- Covers the main switch and charging socket at the back of a delivery robot. Staff open it by hand once or twice a day, sometimes in gloves.
- It closes a recess in a hard plastic wall. Datum: centre of the recess, in the plane of the step round its mouth; depth counts inward.
- Mouth: 76.6 x 38.6, corner radius about 10, narrowing by 1° on every side as it goes in.
- Step round the mouth: 83 x 45, sunk 3.7 mm below the wall's outer surface in the middle. The wall leans and is bowed, so this is 2.2 mm at the lower corners and 4.9 mm at the top.
- The socket's front lies 8.5 mm deep; nothing may touch it.
- It must stay in over door sills and keep out mop splashes, and must not hang in the way of the charging plug.
- Disinfectant, room temperature.
- One per robot, 2,000 a year.

A hinged flap would hang beside the plug, so this one pulls right out. That asks for a material that grips by itself: a soft TPE, injection moulded in one piece, with no catch or spring.

A 2 mm plate, 82 x 44, lies on the step with 0.5 mm of play round it and stays at least 0.2 mm below the wall's surface, where little can catch it. Behind it a collar reaches 5 mm into the recess. That leaves 3.5 mm to the socket. The collar follows the recess's taper and is 0.3 mm too large on every side, so it is squeezed all round. This holds the flap and keeps splashes out. The collar is hollow with a wall of about 2 mm, so it gives way once it is in the recess. A square end would be 0.2 mm larger than the mouth on every side and would catch on the step when the flap is put back. So the end's outer edge has a 0.5 mm chamfer all round, and enters with 0.3 mm to spare.

A tab near the lower edge, 24 mm wide and 6 mm high, gives gloved fingers something to pull.

CAD program (CadQuery, mm):

```python
"""Flap. Z = 0 is the plane of the step and +Z points out of the recess, so depths are negative. "mouth" is the recess's outline at its floor, 0.3 smaller on every side than at the step."""

import cadquery as cq

DRAFT = 1
PANEL_W = 76
PANEL_H = 38
PANEL_R = 10
FLAP_T = 2
FLAP_LAP = 3
FLAP_GRIP = 5
FLAP_TIGHT = 0.6
LEAD_IN = 0.5


def oblong(width, height, radius):
    return cq.Sketch().rect(width, height).vertices().fillet(radius)


def mouth(inset):
    """The mouth's outline, drawn in by inset."""
    return oblong(PANEL_W - 2 * inset, PANEL_H - 2 * inset, PANEL_R - inset)


flap = cq.Workplane("XY").placeSketch(mouth(-FLAP_LAP)).extrude(FLAP_T)

inward = cq.Workplane("XY").workplane(invert=True)
collar = (
    inward.placeSketch(mouth(-FLAP_TIGHT))
    .extrude(FLAP_GRIP, combine=False, taper=DRAFT)  # a collar, 0.3 tight in the recess
    .faces("<Z")
    .edges()
    .chamfer(LEAD_IN)  # so that its end clears the step
)
hollow = inward.placeSketch(mouth(FLAP_T - FLAP_TIGHT)).extrude(FLAP_GRIP, combine=False, taper=-DRAFT)

pull_tab = (
    cq.Workplane("XY", origin=(0, 4 - PANEL_H / 2, FLAP_T))
    .placeSketch(oblong(24, 2.5, 1))
    .extrude(6, taper=DRAFT)
)

result = flap.union(collar).cut(hollow).union(pull_tab)
```
